- The plate squares one long side of a loose 277 × 17.5 mm sheet stack and carries the fingers under it.
- Datum: lower edge z = 0, level with the stack's underside; mid-length x = 0; inner face toward the stack.
- Brackets behind it, x 53 to 65 each side, z 58 to 123: M3 threads at x ±60, z = 65.5, 74.5, 106.5 and 115.5. At z = 90.5 each has a lug, 8 mm high, standing 2.5 mm out past the inner face.
- Cylinders bear on the brackets' outer faces, from x = ±65 outward and from z = 83.5 up. They stand 2 mm out past the inner face.
- Keys to hang it on while it is screwed down: 7.8 mm wide, 5 mm thick, x ±40, z 58.5 to 79.8.
- A fixed body stands through the plate's plane, x ±35, from z = 58.5 up.
- Fingers below: M3 screws at x 0, ±10, ±20, ±105, ±114 and ±123.
- Loads: 300 N outward at z = 7; 80 N down at each of three fingers, 10.5 mm inward of mid-plane.
- No longer than the stack. 80 a year.

The fixed body blocks the middle, so the plate becomes a low beam with two uprights, x 36 to 64.5, that straddle it. The beam is 253 mm long. Its ends taper to 15 mm high, and an R14 blends them into the uprights. The uprights' outer edges stand 0.5 mm back from the cylinders' seats. At x = ±65 they would lie in line with the seats, and a plate that sat 0.1 mm to one side would hold a cylinder off its bracket.

A thickness of 5 mm is set by bending at the lower bracket screws. There 300 N × 58.5 mm meets about 100 mm³ of section, or 175 MPa. The finger loads add about 25 MPa, still well within 7075. The finger threads run up into the lower edge and leave 1 mm of metal on each side, the plate's tightest spot.

Notches from x 36 to 44 drop over the keys, so the plate hangs by itself while it is levelled. Slots 9.4 mm high take the bracket lugs. At 8.4 mm their R3 corners would leave the lugs' corners only 0.03 mm, and foul them by 0.16 mm when the plate hangs 0.2 mm low on its keys; at 9.4 mm they clear them by 0.3 mm even then. Pockets 2 mm deep sink the eight hexagon heads flush with the outside.

The outline, pockets and holes are milled from one side, the edge is tapped in a second clamping, and the plate is anodised.

CAD program (CadQuery, mm):

```python
"""Side plate."""

import math
import cadquery as cq

PITCH = {2: 0.4, 2.5: 0.45, 3: 0.5, 4: 0.7, 5: 0.8, 6: 1, 10: 1, 16: 1.5}
CORE = {2: 1.6, 2.5: 2.05, 3: 2.5, 4: 3.3, 5: 4.2, 10: 9}
CLEAR = {2: 2.4, 2.5: 2.9, 3: 3.4, 4: 4.5}
CHIP_ROOM = 1.6  # pitches of tap drill under a blind thread
PLATE_Z = 8
CARRIER_Z = 66
PLATE_L, PLATE_T, PLATE_TOP, TIP_H, TIP_SLOPE, FLANK_R = 253, 5, 131, 15, 5, 14
UPRIGHT_IN, UPRIGHT_OUT, SHOULDER, NOTCH_BEVEL = 36, 65, 16, 2
NOTCH_X, NOTCH_TOP, NOTCH_Z, NOTCH_R = 44, 88, 60.5, 3
DIP_Z, DIP_X, DIP_R = 53.5, 34, 13
SCREW_POCKET_L, SCREW_POCKET_H, SCREW_POCKET_DEPTH, SCREW_POCKET_R = 10.5, 19, 2, 4
LUG_SLOT_L, LUG_SLOT_R = 14, 3
LUG_ROOM = 0.7  # above and below a lug, whose square corners must clear the slot's round ones
EDGE_GAP = 0.5  # from the uprights' outer edges to the cylinders' seats
FINGER_THREAD = 7.5
END_FINGER, MIDDLE_FINGER = (25, 3, 9), (50, 5, 10)  # width, screws, their pitch
END_FINGER_X = (PLATE_L - END_FINGER[0]) / 2


def finger_holes(finger):
    return [(k - (finger[1] - 1) / 2) * finger[2] for k in range(finger[1])]


FINGER_SCREWS_X = [*(x - END_FINGER_X for x in finger_holes(END_FINGER)), *finger_holes(MIDDLE_FINGER), *(x + END_FINGER_X for x in finger_holes(END_FINGER))]
BRACKET_H = PLATE_TOP - CARRIER_Z
BRACKET_Z = CARRIER_Z + BRACKET_H / 2
LUG_H = 8
BRACKET_SCREW_X = 60
BRACKET_SCREWS_Z = (-25, -16, 16, 25)


def tan(degrees):
    return math.tan(math.radians(degrees))


def both_sides(half):
    """Corners of an outline that is symmetric in x, from those of its right half."""
    return [*half, *((-p[0], *p[1:]) for p in reversed(half))]


def plate_corners():
    """Outline of the side plate, up from its lower edge."""
    z = lambda height: height - PLATE_Z
    edge = UPRIGHT_OUT - EDGE_GAP
    flank = TIP_H + (PLATE_L / 2 - edge) * tan(TIP_SLOPE)
    slot_x, slot = UPRIGHT_OUT - LUG_SLOT_L, LUG_H / 2 + LUG_ROOM
    dip = DIP_X - (NOTCH_Z - DIP_Z) / tan(55)
    return both_sides([
        (PLATE_L / 2, 0), (PLATE_L / 2, TIP_H), (edge, flank, FLANK_R),
        (edge, z(BRACKET_Z) - slot), (slot_x, z(BRACKET_Z) - slot, LUG_SLOT_R), (slot_x, z(BRACKET_Z) + slot, LUG_SLOT_R), (edge, z(BRACKET_Z) + slot),
        (edge, z(PLATE_TOP)), (UPRIGHT_IN + SHOULDER, z(PLATE_TOP)), (UPRIGHT_IN, z(PLATE_TOP) - SHOULDER),
        (UPRIGHT_IN, z(NOTCH_TOP) + NOTCH_BEVEL), (UPRIGHT_IN + NOTCH_BEVEL, z(NOTCH_TOP)), (NOTCH_X, z(NOTCH_TOP), NOTCH_R), (NOTCH_X, z(NOTCH_Z), NOTCH_R),
        (DIP_X, z(NOTCH_Z)), (dip, z(DIP_Z), DIP_R)])


def screw_pockets():
    """The four pockets that sink the bracket screws."""
    middle = sum(BRACKET_SCREWS_Z[2:]) / 2
    centres = [(sx * UPRIGHT_OUT, BRACKET_Z - PLATE_Z + sz * middle) for sx in (-1, 1) for sz in (-1, 1)]
    return (
        cq.Workplane("XZ", origin=(0, -PLATE_T, 0))
        .pushPoints(centres)
        .rect(2 * SCREW_POCKET_L, SCREW_POCKET_H)
        .extrude(-SCREW_POCKET_DEPTH)
        .edges("|Y")
        .fillet(SCREW_POCKET_R)
    )


PLATE_HOLES = [(sx * BRACKET_SCREW_X, BRACKET_Z - PLATE_Z + z) for sx in (-1, 1) for z in BRACKET_SCREWS_Z]

corners = plate_corners()
part = cq.Workplane("XZ").polyline([c[:2] for c in corners]).close().extrude(PLATE_T)
for x, z, radius in (c for c in corners if len(c) > 2):
    part = part.edges(cq.selectors.NearestToPointSelector((x, -PLATE_T / 2, z))).fillet(radius)

part = (
    part.cut(screw_pockets())
    .copyWorkplane(cq.Workplane("XZ", origin=(0, -PLATE_T, 0)))
    .pushPoints(PLATE_HOLES)
    .hole(CLEAR[3], PLATE_T)
)

# blind threads for the finger screws, up from the lower edge
finger_screws = [(x, 0) for x in FINGER_SCREWS_X]
result = (
    part.copyWorkplane(cq.Workplane("XY", origin=(0, -PLATE_T / 2, 0)))
    .pushPoints(finger_screws)
    .circle(3 / 2)
    .cutBlind(FINGER_THREAD)
    .pushPoints(finger_screws)
    .circle(CORE[3] / 2)
    .cutBlind(FINGER_THREAD + CHIP_ROOM * PITCH[3])
)
```
